- Holds a motor encoder's circuit board at a set height over a turning glass disc.
- Datum: floor of the nest in the metal plate below, z = 0, z toward the board.
- Nest: 46.1 mm across, 1.5 mm deep. M2.5 threads at 19.8 mm radius, at 60°, 180° and 300°; a 1.6 mm locating hole at 20.8 mm radius, 15°.
- Board: 47 mm across, 1.6 mm thick, underside at z = 9.5. Screw holes in line with the threads; 1.6 mm locating holes at 20.8 mm radius, 15° and 215°.
- Turning parts: 32 mm disc at z = 6.4 to 7.4, on a 14 mm hub that comes up through the middle.
- The board must fit one way only.
- Up to about 113 °C; only screw force and vibration.
- 20,000 a year, from moulds without side slides.

Height and angle matter most here, at over 100 °C and with little load. Glass-filled PBT stays stiff enough at that heat, and one straight-pull mould forms seat, bosses and pegs together.

The carrier is an open cup 46 mm across and 9.5 mm high, with a 1.5 mm floor and 0.6° of draft. Three 5.4 mm bosses run its full height, so the screws clamp board, boss and plate in a straight line. They stay 1.1 mm clear of the disc. A hole of about 15 mm passes the hub.

Two 1.5 mm pegs place the board. They stand 200° apart, not opposite each other, so a board turned half round would meet them only 7.2 mm off centre, where none of its screw holes lines up. Upside down, its locating holes would still match the pegs, but its screw holes would lie 10°, or about 3.5 mm, off those in the bosses, so it can be screwed down one way only. They are 1.4 mm high and stay below the board's top. A third peg underneath places the carrier in the plate.

A flat 0.8 mm deep on the wall takes the gate, so its vestige cannot foul the nest.

The part in CadQuery (millimetres):

```python
"""Encoder carrier. Sits in the plate's nest and holds the board over the disc."""

import math
import cadquery as cq

CLEAR = {2: 2.4, 2.5: 2.9, 3: 3.4, 4: 4.5}  # clearance holes
CARRIER_D, CARRIER_H, CARRIER_WALL, CARRIER_BORE = 46, 9.5, 1.5, 15
CARRIER_DRAFT, GATE_FLAT = 0.6, 0.8  # a flat in the carrier's wall keeps the gate's vestige clear of the nest
CARRIER_SCREW_R, CARRIER_SCREW_ANGLE, CARRIER_BOSS_D = 19.8, 60, 5.4
BOARD_PEG_R = 20.8
BOARD_PEG_ANGLES = (15, 215)
BOARD_PEG = (1.5, 1.4)


def polar(radius, angle):
    return radius * math.cos(math.radians(angle)), radius * math.sin(math.radians(angle))


def bolt_circle(radius, count, start):
    return [polar(radius, start + 360 * k / count) for k in range(count)]


def lean(depth, angle):
    """How far a drafted wall moves over that depth."""
    return depth * math.tan(math.radians(angle))


def discs(diameter, places, z, depth, draft):
    return (
        cq.Workplane("XY", origin=(0, 0, z))
        .pushPoints(places)
        .circle(diameter / 2)
        .extrude(depth, taper=draft)
    )


CARRIER_SCREWS = bolt_circle(CARRIER_SCREW_R, 3, CARRIER_SCREW_ANGLE)
BOARD_PEGS = [polar(BOARD_PEG_R, angle) for angle in BOARD_PEG_ANGLES]


def flatted_disc(radius):
    """The carrier's outline, with the flat for its gate toward -y."""
    y = GATE_FLAT - radius
    x = math.sqrt(radius**2 - y**2)
    return (
        cq.Workplane("XY")
        .moveTo(x, y)
        .threePointArc((0, radius), (-x, y))
        .close()
    )


mouth = CARRIER_D / 2 - CARRIER_WALL + lean(CARRIER_H, CARRIER_DRAFT)

# What a core of the die leaves free: tapered, and rounded at its tip.
# Drawn tip up, then turned over into the carrier's mouth.
die_core = (
    flatted_disc(mouth)
    .extrude(CARRIER_H - CARRIER_WALL, taper=CARRIER_DRAFT)
    .faces(">Z")
    .edges()
    .fillet(0.6)
    .rotate((0, 0, 0), (0, 1, 0), 180)
    .translate((0, 0, CARRIER_H))
)

# A screw boss, round toward the middle and square where it runs into the wall
boss_r = CARRIER_BOSS_D / 2
boss = (
    cq.Workplane("XY")
    .moveTo(CARRIER_SCREW_R + boss_r - 0.3, -boss_r)
    .lineTo(CARRIER_SCREW_R + boss_r - 0.3, boss_r)
    .lineTo(CARRIER_SCREW_R, boss_r)
    .threePointArc((CARRIER_SCREW_R - boss_r, 0), (CARRIER_SCREW_R, -boss_r))
    .close()
    .extrude(CARRIER_H, taper=CARRIER_DRAFT)
)

carrier = (
    flatted_disc(CARRIER_D / 2)
    .extrude(CARRIER_H, taper=CARRIER_DRAFT)
    .cut(die_core)
    .cut(discs(CARRIER_BORE + 0.1, [(0, 0)], CARRIER_WALL, -CARRIER_WALL, 2))
)
for k in range(3):
    carrier = carrier.union(boss.rotate((0, 0, 0), (0, 0, 1), CARRIER_SCREW_ANGLE + 120 * k))

result = (
    carrier
    .cut(discs(CLEAR[2.5] + 0.1, CARRIER_SCREWS, CARRIER_H, -CARRIER_H, CARRIER_DRAFT))
    .union(discs(BOARD_PEG[0] + 1.8, BOARD_PEGS, 0, CARRIER_H, CARRIER_DRAFT))
    .union(discs(BOARD_PEG[0], BOARD_PEGS, CARRIER_H, BOARD_PEG[1], 2))
    .union(discs(BOARD_PEG[0], BOARD_PEGS[:1], 0, -BOARD_PEG[1], 2))
)
```
